Rear end frame of a 58 mm square servo motor; 6,000 a year. Datum: joint face to the housing, on the shaft axis, plus rearwards. Angles run from horizontal towards the top.

- Housing: bore 51.2 H6; M2.5 at ±25.8 across, ±15.2 up.
- Bearing 26 × 8 from −4.5, clamped from behind by a plate.
- Brake at −6: pilot 22.46; M2.5 on a 31.6 circle at 60, 180, 300°.
- Encoder at 8.5: pilot 37.96; M2.5 on a 43 circle at 30, 150, 270°.
- Cover at 25: register 49.56 × 4; M2.5 at ±15.2 across, ±25.8 up.
- Top face 29 up: two ports at 11.4, 9.3 either side, spigots up to 9.9; M1.6 on squares of 13 (180° side) and 11.5.
- Leads pass at about radius 21.5: 104 to 132°, and 14°.
- Earth terminal, M2.5.
- M5 heads pass on a 63 circle.
- 40 N radial, 90 N axial, 2.2 Nm; IP64.

One piece has to line up bearing, brake and encoder, so they share one wall. At this volume I die cast it in A380, then turn the seats from both sides and mill the top.

The wall is 4.5 mm thick. The brake screws to its front, and the bearing hub rises behind it. The bearing seat is 7.85 mm deep, so the 8 mm ring stands 0.15 mm proud and the plate clamps the ring, not the hub. Posts rise to the encoder's face. Three take its screws and a fourth takes the earth terminal on bare metal. Their inner sides are turned to 38 mm for the pilot.

Grooves in the two sides bring the housing screws' heads down to 4.2 mm behind the joint, so short screws do. Corner recesses of 4.55 mm radius clear the M5 heads. The front register has an O-ring groove, and each port a sunk seat for another. A notch in each side lets a blade lift the cover outside its seal.

The model, in CadQuery:

```python
"""Rear shield.

z runs rearwards along the shaft from the front flange face of the motor, so the joint face to the housing lies at z = 103; y points up.
"""

import math
import cadquery as cq

WIDTH = 58
HALF = WIDTH / 2
LOBE, RECESS_R = 17.7, 4.55  # half of a face between two corner recesses; M5 cap screw heads pass with 0.3 to spare
EDGE_R = 0.6
HOUSING_END = 103
SHIELD_END = 128
TIE_ALONG, TIE_OUT = 15.2, 25.8  # M2.5 frame screws, along a face and out from the axis
TIE_D = 2.5
TIE_CLEAR = 2.7
PITCH = {1.6: 0.35, 2.5: 0.45, 3: 0.5}  # metric coarse threads
STOCK = 0.4  # on cast faces that are machined
PLAY = 0.04  # comes off each register and pilot
LEAD_IN = 0.4
ROOT_R = 0.6  # at the foot of cast ribs and bosses
GROOVE_WIDE = 1.4
GROOVE_DEEP = 0.78
GROOVE_BACK = 1.2  # from a joint face to its O-ring groove
FACE_SCREWS = [(i * TIE_ALONG, j * TIE_OUT) for i in (1, -1) for j in (1, -1)]
SIDE_SCREWS = [(y, x) for x, y in FACE_SCREWS]
CORE_DRAFT = 3
REGISTER_LONG = 4
REAR_BEARING, REAR_BEARING_Z = (10, 26, 8, 15.1), 98.5  # 6000-2RS, fixed
REAR_BEARING_END, PROUD = REAR_BEARING_Z + REAR_BEARING[2], 0.15  # it stands proud of its hub, so that the retainer clamps its outer ring
REAR_HUB_END = REAR_BEARING_END - PROUD
SENSOR_LANE = 14
REAR_REGISTER_D = 51.2
BRAKE_END = 97
BRAKE_CIRCLE = 31.6
BRAKE_ANGLES = (60, 180, 300)
SHIELD_DRAFT, ROOM_DRAFT, PAD_STOCK = 0.7, 1.5, 0.7
SHIELD_LUG_END, SIDE_GROOVE_R = 107.2, 3
PLATE_END, SHOULDER_D, REAR_HUB_D, BOSS_D = 101.5, 22.5, 32.4, 5.6
ENCODER_Z, ENCODER_PILOT_D, ENCODER_CIRCLE, ENCODER_ANGLES, SEAT_WIDE = 111.5, 38, 43, (30, 150, 270), 5.4
EARTH_ANGLE, SEAT_THREAD, SEAT_FACE_D = 320, 5.5, 47.8
WINDOW_CIRCLE, WINDOW_WIDE, WINDOW_FROM, WINDOW_TO, SENSOR_WINDOW_D = 43, 4.3, 87, 132, 3.4  # ways for the leads
PRY_WIDE, PRY_DEEP, PRY_FROM = 6, 1.2, 26  # a notch in each side, outside the seal, takes a blade to lift the cover
COVER_REGISTER_D = 49.6
COVER_THREAD = 4.6
PORT_SIDE, PORT_Z, PORT_PITCH = 9.3, 114.4, 11.5
PORT_D, PORT_DEEP, PORT_SEAL_D, PORT_SEAL_DEEP, PORT_THREAD = 10, 10.5, 12.6, 0.8, 3.2
PAD_SCREW_D = 1.6
BASE_PITCH = 13
PAD_SCREWS, BASE_SCREWS = ([(i * pitch / 2, j * pitch / 2) for i in (1, -1) for j in (1, -1)] for pitch in (PORT_PITCH, BASE_PITCH))


def polar(radius, angle):
    return radius * math.cos(math.radians(angle)), radius * math.sin(math.radians(angle))


def lean(depth, draft):
    return depth * math.tan(math.radians(draft))


def outline(corners, plane):
    """A closed profile through corners (x, y) or (x, y, radius)."""
    face = cq.Face.makeFromWires(cq.Wire.makePolygon([cq.Vector(c[0], c[1], 0) for c in corners], close=True))
    for radius in sorted({c[2] for c in corners if len(c) > 2}):
        spots = [c[:2] for c in corners if c[2:] == (radius,)]
        face = face.fillet2D(radius, [v for v in face.Vertices() if any(math.dist((v.X, v.Y), s) < 1e-4 for s in spots)])
    return cq.Workplane(plane).newObject([face.outerWire().moved(plane.location)]).toPending()


def section(corners):
    """Half a section through a round piece, corners as (radius, z)."""
    return outline(corners, cq.Plane.XZ())


def band(inner_d, outer_d, z0, z1):
    return section([(inner_d / 2, z0), (outer_d / 2, z0), (outer_d / 2, z1), (inner_d / 2, z1)])


def frame_corners(top=0):
    """The square with four corner recesses that flange, housing, shield and cover share."""
    quarter = [(HALF, LOBE, EDGE_R), (LOBE, LOBE, RECESS_R), (LOBE, HALF, EDGE_R)]
    upper = quarter + [(-x, y, r) for x, y, r in quarter[::-1]]
    return [(x, y + top * (y == HALF), r) for x, y, r in upper] + [(-x, -y, r) for x, y, r in upper]


def side_grooves(z):
    """The four channels that take the heads of the rear frame screws and their driver."""
    x, y = TIE_OUT - SIDE_GROOVE_R, TIE_ALONG - SIDE_GROOVE_R
    corners = [(x, y, SIDE_GROOVE_R), (HALF + 2, y), (HALF + 2, LOBE + 3), (x, LOBE + 3)]
    return [outline([(i * c[0], j * c[1], *c[2:]) for c in corners], cq.Plane.XY((0, 0, z))) for i in (1, -1) for j in (1, -1)]


def register(bore, face, tip):
    """A centring ring from its joint face to its tip, with the lead-in that the O-ring's bore meets first."""
    r, way = (bore - PLAY) / 2, math.copysign(1, tip - face)
    return [(WIDTH, face), (r, face), (r, tip - way * LEAD_IN), (r - LEAD_IN, tip)]


def groove_span(face, way):
    return sorted((face + way * GROOVE_BACK, face + way * (GROOVE_BACK + GROOVE_WIDE)))


def seal_groove(bore, face, way):
    return band(bore - 2 * GROOVE_DEEP, bore + 1, *groove_span(face, way))


def core_depth(d, thread):
    return thread + 1.6 * PITCH[d]


def tapped_hole(d, thread):
    """From z = 0 downwards: the thread, the drilled run-out under it and the drill's point."""
    core, floor = (d - PITCH[d]) / 2, -core_depth(d, thread)
    return section([(0, 0), (d / 2, 0), (d / 2, -thread), (core, -thread), (core, floor), (0, floor - lean(core, 20))]).revolve().val()


def place(shape, plane, spots):
    """Copies of a shape at spots (x, y) of a plane."""
    return cq.Workplane(plane).pushPoints(spots).eachpoint(lambda loc: shape.moved(loc), True)


def join_rounded(body, added, radius):
    """Both pieces as one, with a fillet along the edges where they meet."""
    old = cq.Compound.makeCompound(body.edges().vals() + added.edges().vals())
    joined = body.union(added)
    edges = [e for e in joined.edges().vals() if cq.Vertex.makeVertex(*e.positionAt(0.5).toTuple()).distance(old) > 1e-3]
    return joined.newObject(edges).fillet(radius)


BRAKE_SCREWS, ENCODER_SCREWS = [polar(BRAKE_CIRCLE / 2, a) for a in BRAKE_ANGLES], [polar(ENCODER_CIRCLE / 2, a) for a in ENCODER_ANGLES]
EARTH_SCREW = polar(ENCODER_CIRCLE / 2, EARTH_ANGLE)
SHIELD_REGISTER = register(REAR_REGISTER_D, HOUSING_END, BRAKE_END)
SHIELD_MOUTH = [(COVER_REGISTER_D / 2 + LEAD_IN, SHIELD_END), (COVER_REGISTER_D / 2, SHIELD_END - 2 * LEAD_IN), (COVER_REGISTER_D / 2, SHIELD_END - REGISTER_LONG - LEAD_IN), (SEAT_FACE_D / 2, SHIELD_END - REGISTER_LONG - LEAD_IN)]
SHIELD_SEATS = [(SEAT_FACE_D / 2, ENCODER_Z), (ENCODER_PILOT_D / 2 + 0.3, ENCODER_Z), (ENCODER_PILOT_D / 2, ENCODER_Z - 0.3), (ENCODER_PILOT_D / 2, REAR_HUB_END), (REAR_BEARING[1] / 2 + LEAD_IN, REAR_HUB_END),
                (REAR_BEARING[1] / 2, REAR_HUB_END - LEAD_IN), (REAR_BEARING[1] / 2, REAR_BEARING_Z), (SHOULDER_D / 2, REAR_BEARING_Z), (SHOULDER_D / 2, BRAKE_END - 1)]


def shield_casting():
    front, joint, end = BRAKE_END - STOCK, HOUSING_END - STOCK, SHIELD_END + STOCK
    ring, room, seat = REAR_REGISTER_D / 2 + STOCK, COVER_REGISTER_D / 2 - STOCK, REAR_BEARING[1] / 2 - STOCK
    hub_top, hole = REAR_HUB_END + STOCK, SHOULDER_D / 2 - STOCK
    casting = outline(frame_corners(top=PAD_STOCK), cq.Plane.XY((0, 0, joint))).extrude(end - joint, taper=SHIELD_DRAFT)
    for groove in side_grooves(end):
        casting = casting.cut(groove.extrude(SHIELD_LUG_END - end, taper=SHIELD_DRAFT))
    casting = casting.union(section([(0, front), (ring - 0.1, front), (ring + 0.05, joint, 0.5), (ring + 0.65, joint), (ring + 0.65, joint + 1), (0, joint + 1)]).revolve())
    # the encoder's room, the bearing hub and its cored seat
    casting = casting.cut(
        section([(0, front), (hole - 0.15, front), (hole, REAR_BEARING_Z + STOCK), (seat - 0.3, REAR_BEARING_Z + STOCK, 0.6), (seat, hub_top), (REAR_HUB_D / 2, hub_top),
                 (REAR_HUB_D / 2 + lean(hub_top - PLATE_END, CORE_DRAFT), PLATE_END, 0.8), (room - lean(end - PLATE_END, ROOM_DRAFT), PLATE_END, 0.8), (room, end), (0, end)]).revolve()
    )
    # bosses for the brake screws
    boss_r, boss_long = BOSS_D / 2 + 0.25, hub_top - PLATE_END + 0.5
    boss = cq.Solid.makeCone(boss_r, boss_r - lean(boss_long, CORE_DRAFT), boss_long)
    casting = join_rounded(casting, place(boss, cq.Plane.XY((0, 0, PLATE_END - 0.5)), BRAKE_SCREWS), ROOT_R)
    # three seats for the encoder and one for the earth lead
    foot, top = (cq.Sketch().rect(6.4 + 2 * grow, SEAT_WIDE + 2 * grow).vertices().fillet(0.9 + grow) for grow in (0.4, 0))
    post = (
        cq.Workplane("XY", origin=(ENCODER_CIRCLE / 2 + 0.3, 0, PLATE_END - 0.5))
        .placeSketch(foot, top.moved(cq.Location(cq.Vector(0, 0, ENCODER_Z + STOCK - PLATE_END + 0.5))))
        .loft(ruled=True)
    )
    posts = cq.Workplane("XY").newObject([post.rotate((0, 0, 0), (0, 0, 1), a).val() for a in (*ENCODER_ANGLES, EARTH_ANGLE)])
    casting = join_rounded(casting, posts, ROOT_R)
    # windows for the leads
    inner, outer, middle = (WINDOW_CIRCLE - WINDOW_WIDE) / 2, (WINDOW_CIRCLE + WINDOW_WIDE) / 2, (WINDOW_FROM + WINDOW_TO) / 2
    windows = (
        cq.Workplane("XY", origin=(0, 0, PLATE_END + 1))
        .moveTo(*polar(outer, WINDOW_FROM))
        .threePointArc(polar(outer, middle), polar(outer, WINDOW_TO))
        .tangentArcPoint(polar(inner, WINDOW_TO), relative=False)
        .threePointArc(polar(inner, middle), polar(inner, WINDOW_FROM))
        .tangentArcPoint(polar(outer, WINDOW_FROM), relative=False)
        .close()
        .moveTo(*polar(WINDOW_CIRCLE / 2, SENSOR_LANE))
        .circle(SENSOR_WINDOW_D / 2)
        .extrude(front - PLATE_END - 1, taper=CORE_DRAFT)
    )
    return casting.cut(windows)


TOP = cq.Plane(origin=(0, HALF, PORT_Z), xDir=(-1, 0, 0), normal=(0, 1, 0))  # the milled face that carries both ports

shield = (
    shield_casting()
    .cut(section(SHIELD_REGISTER + [(0, BRAKE_END), (0, BRAKE_END - 1), (WIDTH, BRAKE_END - 1)]).revolve())
    .cut(seal_groove(REAR_REGISTER_D, HOUSING_END, -1).revolve())
    .cut(section([(WIDTH, SHIELD_END), *SHIELD_MOUTH, *SHIELD_SEATS, (0, BRAKE_END - 1), (0, SHIELD_END + 1), (WIDTH, SHIELD_END + 1)]).revolve())
    .cut(cq.Workplane(TOP).rect(2 * WIDTH, 2 * WIDTH).extrude(WIDTH))
)
shield = shield.cut(
    cq.Workplane("XY", origin=(0, 0, BRAKE_END))
    .pushPoints(SIDE_SCREWS + BRAKE_SCREWS)
    .circle(TIE_CLEAR / 2)
    .extrude(SHIELD_LUG_END - BRAKE_END)
)
shield = shield.cut(place(tapped_hole(TIE_D, COVER_THREAD), cq.Plane.XY((0, 0, SHIELD_END)), FACE_SCREWS))
shield = shield.cut(place(tapped_hole(TIE_D, SEAT_THREAD), cq.Plane.XY((0, 0, ENCODER_Z)), [*ENCODER_SCREWS, EARTH_SCREW]))
shield = shield.cut(
    cq.Workplane("XY", origin=(0, 0, SHIELD_END))
    .pushPoints([(PRY_FROM + PRY_WIDE, 0), (-PRY_FROM - PRY_WIDE, 0)])
    .slot2D(2 * PRY_WIDE, PRY_WIDE)
    .extrude(-PRY_DEEP)
)
for side, screws in ((PORT_SIDE, BASE_SCREWS), (-PORT_SIDE, PAD_SCREWS)):
    shield = (
        shield.cut(cq.Workplane(TOP).moveTo(side, 0).circle(PORT_D / 2).extrude(-PORT_DEEP))
        .cut(cq.Workplane(TOP).moveTo(side, 0).circle(PORT_SEAL_D / 2).extrude(-PORT_SEAL_DEEP))
        .cut(place(tapped_hole(PAD_SCREW_D, PORT_THREAD), TOP, [(side + x, y) for x, y in screws]))
    )

result = shield
```
